The last gear of a robot vacuum's brush drive also has to take the roller's end, so the user can pull the roller out for cleaning. All z values are from the brush housing's end face, outward.

- Roller end: 7.0 mm square, reaching in to z 5.
- Ball bearing 12 x 18 x 4, from z 0.8 to 4.8, in a housing boss 20.8 mm across that ends level with it.
- Driving pinion: module 0.8, 16 teeth, shift +0.3, 20 mm away, z 4.2 to 9.8. Ratio 34 to 16.
- From z 9.8 to 14.8 a wheel of 16.6 mm radius turns on that same neighbouring shaft.
- Cover: inner face z 15.2, 1.8 thick, with a 4.15 mm bore on the axis.

It runs at 1,200 rpm with 0.06 N·m, 0.25 in a jam. Some fine dust. 200,000 a year.

Teeth, journal and socket share one axis, so I mould them together in acetal.

The journal is 12.05 mm, a light press in the bearing, with a shoulder at z 4.8. The socket is 7.2 mm square at its mouth and 5.5 deep, so the roller's end slips in easily. Its corners leave about 0.9 mm of wall inside the bearing, whose ring backs them, and 0.6 at the mouth. That is the thin spot.

The gear has 34 teeth of module 0.8, 5 mm wide, shifted -0.3 to keep the 20 mm centres. A jam puts 0.25 / 0.0136 = 18 N on a tooth, about 13 MPa.

Beyond it the neighbouring wheel leaves only 3.4 mm from the axis. The shaft is therefore 5.8 mm thick there, and ends in a 4 mm spigot in the cover. Two bearings this far apart keep the teeth square.

CAD program (FreeCAD, mm):

```python
"""Socket gear. Runs in a sealed ball bearing, and takes the roller's square end."""

import math
import FreeCAD as App
import Part
from FreeCAD import Vector

DRAFT = 0.6
LEAD_IN = 0.4
SHIFT, BACKLASH = 0.3, 0.07  # of every gear: profile shift, and what comes off each tooth
BRUSH_STAGES = [(0.8, 12, 40), (0.8, 16, 34)]
BRUSH_CASE_DEEP = 15.2
SOCKET_BEARING = (12, 18, 4)
SOCKET_LIP = 0.8
BRUSH_GEAR_Z = 4.2


def sin(a):
    return math.sin(math.radians(a))


def cos(a):
    return math.cos(math.radians(a))


def tan(a):
    return math.tan(math.radians(a))


def polar(r, a, x=0, y=0):
    return x + r * cos(a), y + r * sin(a)


def contour(start, *steps):
    """A closed outline: a step is a point, or a pair of points for an arc through the first to the second."""
    edges, at = [], start
    for step in (*steps, start):
        if isinstance(step[0], tuple):
            middle, end = step
            edges.append(Part.Arc(Vector(*at, 0), Vector(*middle, 0), Vector(*end, 0)).toShape())
            at = end
        elif math.dist(at, step) > 1e-6:
            edges.append(Part.LineSegment(Vector(*at, 0), Vector(*step, 0)).toShape())
            at = step
    return Part.Face(Part.Wire(edges))


def square(flats, z):
    h = flats / 2
    return Part.makePolygon([Vector(x, y, z) for x, y in [(-h, -h), (h, -h), (h, h), (-h, h), (-h, -h)]])


def gear(module, teeth, shift):
    """Involute teeth of 20 degrees, the first along +x."""
    pitch = module * teeth / 2
    base, tip, root = pitch * cos(20), pitch + module * (1 + shift), pitch - module * (1.25 - shift)

    def half(r):
        a = math.acos(min(base / r, 1))
        return math.degrees((module * (math.pi / 2 + 2 * shift * tan(20)) - BACKLASH) / 2 / pitch + tan(20) - math.radians(20) - math.tan(a) + a)

    foot, steps = base if base > root + 0.1 else root, []
    middle = (foot + tip) / 2
    for k in range(teeth):
        at = lambda r, side: polar(r, 360 * k / teeth + side * half(r))
        steps += [at(root, -1), at(foot, -1), (at(middle, -1), at(tip, -1)), at(tip, 1), (at(middle, 1), at(foot, 1)), at(root, 1)]
    return contour(*steps)


def turned(profile):
    """A profile in (radius, z), revolved about an upright axis."""
    points = [Vector(r, 0, z) for r, z in profile]
    face = Part.Face(Part.makePolygon(points + points[:1]))
    return face.revolve(Vector(0, 0, 0), Vector(0, 0, 1), 360)


def gear_rim(stage, z0, z1):
    """A wheel's teeth on a plain ring; gives the radius inside it."""
    module, _, teeth = stage
    r = module * (teeth - 7.5) / 2
    wheel = gear(module, teeth, -SHIFT).extrude(Vector(0, 0, z1 - z0))
    wheel.translate(Vector(0, 0, z0))
    return wheel.cut(Part.makeCylinder(r, z1 - z0 + 2, Vector(0, 0, z0 - 1))), r


journal, shoulder, top = SOCKET_BEARING[0] / 2 + 0.025, SOCKET_LIP + SOCKET_BEARING[2], BRUSH_GEAR_Z + 5.1
rim, r = gear_rim(BRUSH_STAGES[1], BRUSH_GEAR_Z + 0.1, top)
web = shoulder + 2.6
root, tip = BRUSH_CASE_DEEP - 0.1, BRUSH_CASE_DEEP + 2.2

body = turned([
    (0, 0), (journal - 0.3, 0), (journal, shoulder - 3), (journal, shoulder),
    (6.7, shoulder), (6.7, shoulder + 0.6), (r, shoulder + 0.6), (r, web),
    (2.9, web), (2.9 - (root - web) * tan(DRAFT), root),
    # Round pin with a lead-in at its tip
    (2, root), (2, tip - LEAD_IN), (2 - LEAD_IN, tip), (0, tip),
])
socket = Part.makeLoft([square(7.2, 0), square(7.2 - 2 * 5.5 * tan(DRAFT), 5.5)], True, True)
bore = Part.makeCone(1 - (tip - top) * tan(DRAFT), 1, tip - top, Vector(0, 0, top))

result = body.cut(socket).cut(bore).fuse(rim).removeSplitter()
Part.show(result)
```
